In the robot's large joints the wires run through the middle of a hollow motor shaft that spins at 2,400 rpm. They need a still wall around them, and the same part has to carry the joint's output angle back to a sensor at the far end.

Datum is the front face of the steel output flange, measured into the joint. The flange has a 30 mm bore, 5 mm deep, and turns with the part. The motor shaft's bore is 32 mm. An encoder ring, 27 mm bore and 2.4 mm thick, must sit with its near side at 141.1 mm and run true; it has to come off with hand tools, together with the circuit board before it, which has a 30 mm hole. A plastic guide of 24 mm outside goes into the front end. In front of the flange 5 mm is free. Two per arm, so 1,000 a year.

This is a long thin tube whose far end must run true, so it is turned from 6061 with seat, shoulder and bore on one axis.

The outside is 28 mm, which leaves 2 mm to the spinning shaft all round. The bore is 24 mm, leaving a 2 mm wall, and takes the plastic guide directly.

The front is pressed into the flange with 0.06 mm of interference. Five millimetres of seat would not hold a 146.5 mm tube square by itself, so a head 46 mm across and 2 mm thick pulls up against the flange's face and sets the direction.

At 141.1 mm the tube steps down to just under 27 mm. The encoder ring rests on that shoulder, and a fine thread of 0.75 mm pitch behind it takes a nut. With nut and ring off, nothing at this end is wider than 28 mm, so the board slides off over it.

CAD program (OpenSCAD, mm):

```openscad
// Large cable sleeve.

$fn = 96;

gear_z = 10;
gear_len = 36;
hat_t = 4;
flange_t = 7;  // motor carrier
stack = 38;
winding = 6.5;
front_z = 6;
sleeve_r = 14;
sleeve_bore_r = 12;
guide_r = 12;
star_t = 2.5;
spring_h = 2;
nut_h = 5;

WASHER_T = 1;
SHIELD_T = 4;
STANDOFF_H = 15;
BOARD_T = 1.6;
CODE_GAP = 1.5;
CODE_T = 2.4;
SLEEVE_PRESS = 0.06;
CODE_NUT_H = 3;

// heights stacked up from the output coupling
hat_z = gear_z + gear_len;
carrier_z = hat_z + hat_t;
seat_z = carrier_z + flange_t;
stack_z = seat_z + 1.5 + winding;
hub_z = stack_z + stack + 3.5;
star_z = hub_z + spring_h + 2 * WASHER_T;
nut_z = star_z + star_t + 2 * WASHER_T;
rear_z = nut_z + nut_h + 1;
shield_z = rear_z - 2;
board_z = shield_z + SHIELD_T + STANDOFF_H;
output_track_z = board_z + BOARD_T + CODE_GAP;
code_seat_r = sleeve_r - 0.5;
code_nut_z = output_track_z + CODE_T;

// Pressed into the output flange, and set square by its wide head.
module cable_sleeve() {
    seat = sleeve_r + 1 + SLEEVE_PRESS / 2;
    tip = code_seat_r - 0.02;
    end = code_nut_z + CODE_NUT_H;
    seat_chamfer = 0.3;
    bore_chamfer = 0.5;

    rotate_extrude()
        polygon([
            [guide_r, -2 + bore_chamfer],
            [guide_r + bore_chamfer, -2],
            [seat + 8, -2],
            [seat + 8, 0],
            [seat, 0],
            [seat, front_z - 1 - seat_chamfer],
            [seat - seat_chamfer, front_z - 1],
            [sleeve_r, front_z - 1],
            [sleeve_r, output_track_z],
            [tip, output_track_z],
            [tip, end - seat_chamfer],
            [tip - seat_chamfer, end],
            [sleeve_bore_r + bore_chamfer, end],
            [sleeve_bore_r, end - bore_chamfer],
        ]);
}

cable_sleeve();
```
